- Carries one ball bearing of a robot's drive shaft on the face of a side plate.
- Datum: the shaft's axis and the plate's face.
- Bearing 608: 8 × 22 × 7 mm, from 3 to 10 mm off the plate. Its inner ring is 12.5 mm across. In two of the four places an 11 mm sleeve turns with the shaft and meets the inner ring from the plate side.
- Plate: 5 mm, a 4 mm plywood core between 0.5 mm skins, with a 24.1 mm hole in the core to centre the block. Two M4 bolts lie opposite each other, 20 mm from the axis.
- A 1 mm cover goes over the bearing, under the same bolts.
- Room: 17 mm from the plate's face to the turning drive wheel in the tightest place, bolt heads of 2.8 mm included.
- Load: up to about 820 N radially, for short times.
- Four a year.

820 N on a 22 × 7 mm seat is 5.3 MPa, which beech can carry, and beech takes epoxy well. That matters because wood cannot hold a press fit. The seat is therefore 22.1 mm, and the bearing is bedded in adhesive.

The body is 38 × 38 × 10 mm. With cover and bolt heads it stands 13.8 mm off the plate, inside the 17 mm, and clears the drive wheel by 3.2 mm. The seat is 7 mm deep, so the cover lies flush on bearing and wood. Behind it the wood has a 16 mm hole, which leaves a shoulder for the outer ring and clears both inner ring and sleeve.

A 24 mm spigot, 4 mm long, centres the block in the plate's core, so the bolts in their 4.5 mm holes only clamp. The block is routed from the bearing side, then turned over and centred on its bore for the spigot, which keeps the two in line. Both have 0.5 mm lead-ins.

CAD program (build123d, mm):

```python
"""Bearing block."""

from build123d import *

M4_HOLE = 4.5
SEAT_PLAY = 0.1
BEARING_608 = (8, 22, 7, 12.5)  # bore, outside, width, inner ring
HOUSING = 38
HOUSING_T = 10
HOUSING_BOLT_R = 20
SHAFT_HOLE_D = 16
SPIGOT_D, SPIGOT_L = 24, 4  # centres each bearing block in its plate
SEAT_LEAD_IN = 0.5
UP = (Align.CENTER, Align.CENTER, Align.MIN)
DOWN = (Align.CENTER, Align.CENTER, Align.MAX)
CUT = Mode.SUBTRACT


def housing_plate(thickness):
    with BuildPart() as plate:
        Box(HOUSING, HOUSING, thickness, align=UP)
        Hole(SHAFT_HOLE_D / 2)
        with PolarLocations(HOUSING_BOLT_R, 2, 45):
            Hole(M4_HOLE / 2)
    return plate.part


def round_edges(builder, diameter):
    return builder.edges().filter_by(GeomType.CIRCLE).filter_by(lambda e: abs(2 * e.radius - diameter) < 0.005)


outside, width = BEARING_608[1] + SEAT_PLAY, BEARING_608[2]
with BuildPart() as block:
    add(housing_plate(HOUSING_T))
    Cylinder(SPIGOT_D / 2, SPIGOT_L, align=DOWN)
    Hole(SHAFT_HOLE_D / 2)
    chamfer(round_edges(block, SPIGOT_D).sort_by(Axis.Z)[0], SEAT_LEAD_IN)
    with Locations((0, 0, HOUSING_T)):
        Cylinder(outside / 2, width, align=DOWN, mode=CUT)  # seat of a 608 bearing
    chamfer(round_edges(block, outside).sort_by(Axis.Z)[-1], SEAT_LEAD_IN)

result = block.part
```
